Design the bracket that props the overhanging deck of a transformer's lower tank. The tank is a narrow trough with a wider deck on top, and the upper tank stands near the deck's outer edge.

Measure from the corner where the trough's outer face meets the top of its floor. The floor projects 20 mm beyond that face. The deck's underside is 290 mm up and reaches 350 mm out. Oil-tight fillet welds run along the trough's outer face, under the deck and on the floor. The upper tank's load comes down 345 mm out.

Supports stand up to 401 mm apart. Under full vacuum one takes 0.101 MPa × 750 mm of roof × 401 mm = 30 kN downward. When the transformer hangs from slings on its upper tank, about 456 kN × 401 mm / 8280 mm of long sides = 22 kN pulls the deck upward instead.

The bracket is outdoors, in the wet. Each transformer has 14, and we build 60 a year: 840 pieces.

A flat plate on edge is the stiffest simple prop for a load that may act up or down. It fills the corner: 290 mm along the trough and 350 mm along the deck, with a 20 mm toe on the projecting floor.

The bending moment falls toward the deck's edge, so the lower edge slopes up and leaves a 45 mm nose. With such a taper the worst section is not at the root but about 280 mm out, where the plate is 97 mm deep. There 30 kN × 65 mm gives 1.95 kN·m. At 12 mm thick the section modulus is 12 × 97² / 6 = 18 800 mm³, and the stress across that section is 104 MPa without any help from the deck. Along the sloping edge, which rises 245 mm in 330 mm, it is 1 + (245 / 330)² = 1.55 times as high: 161 MPa, against a yield of 235 MPa. At the nose the mean shear is 30 000 / (12 × 45) = 56 MPa.

S235 is enough for both. The pieces are cut from 12 mm plate with straight edges only, and welded in.

Square corners against the trough would foul the oil-tight welds there: with a weld of 7 mm leg, the plate would stand 7 mm off the trough. So each of the two has a 10 mm × 45° cut. That clears the weld, lets it run on unbroken behind the plate, and leaves 10 mm of the toe on the floor. The plate's own welds must close the 2 mm slit between cut and seam on both faces, or water gets in where no paint reaches.

CAD program (build123d, mm):

```python
"""Gusset."""

from build123d import *

BASE_Y = 420
BASE_H = 130
FLOOR_T = 20
FLOOR_Z = BASE_H + FLOOR_T
TROUGH_Y = 400
DECK_Z = 440
GUSSET_T = 12
GUSSET_NOSE = 45
GUSSET_CUT = 10  # lets the oil-tight welds run on behind the plate
TANK_Y = 750
CUT = Mode.SUBTRACT


def outline(corners, plane=Plane.XY):
    """A sketch through corners (u, v) or (u, v, radius)."""
    points, arcs = [Vector(c[:2]) for c in corners], []
    for corner, before, p, after in zip(corners, points[-1:] + points, points, points[1:] + points):
        if r := sum(corner[2:]):
            a, b = (before - p).normalized(), (after - p).normalized()
            sine, cosine = (a - b).length / 2, (a + b).length / 2
            arcs.append((p + a * (r * cosine / sine), p + (a + b).normalized() * (r / sine - r), p + b * (r * cosine / sine)))
        else:
            arcs.append((p,))
    lines = [Edge.make_line(a[-1], b[0]) for a, b in zip(arcs, arcs[1:] + arcs) if (a[-1] - b[0]).length > 1e-6]
    with BuildSketch(plane) as sketch:
        make_face(lines + [Edge.make_three_point_arc(*arc) for arc in arcs if len(arc) == 3])
    return sketch.sketch


def prism(corners, span, plane=Plane.XY, mode=Mode.ADD):
    extrude(outline(corners, plane.offset(span[0])), span[1] - span[0], dir=plane.z_dir, mode=mode)


def boss(d, span, at=((0, 0),), axis="z", mode=Mode.ADD):
    """Cylinders over a span of the axis; at gives the two other coordinates in the order x, y, z."""
    k = "xyz".index(axis)
    with Locations(*[(*p[:k], sum(span) / 2, *p[k:]) for p in at]):
        Cylinder(d / 2, abs(span[1] - span[0]), rotation=((0, 90, 0), (90, 0, 0), (0, 0, 0))[k], mode=mode)


def bore(d, span, at=((0, 0),), axis="z"):
    boss(d, span, at, axis, CUT)


def plate(corners, t, *holes):
    """A flat piece on z = 0; each of holes is (diameter, places)."""
    with BuildPart() as part:
        prism(corners, (0, t))
        for d, places in holes:
            bore(d, (0, t), places)
    return part.part


TROUGH_H = DECK_Z - FLOOR_Z

reach = TANK_Y - TROUGH_Y

result = plate([(GUSSET_CUT, 0), (BASE_Y - TROUGH_Y, 0), (reach, TROUGH_H - GUSSET_NOSE), (reach, TROUGH_H),
                (GUSSET_CUT, TROUGH_H), (0, TROUGH_H - GUSSET_CUT), (0, GUSSET_CUT)], GUSSET_T)
```
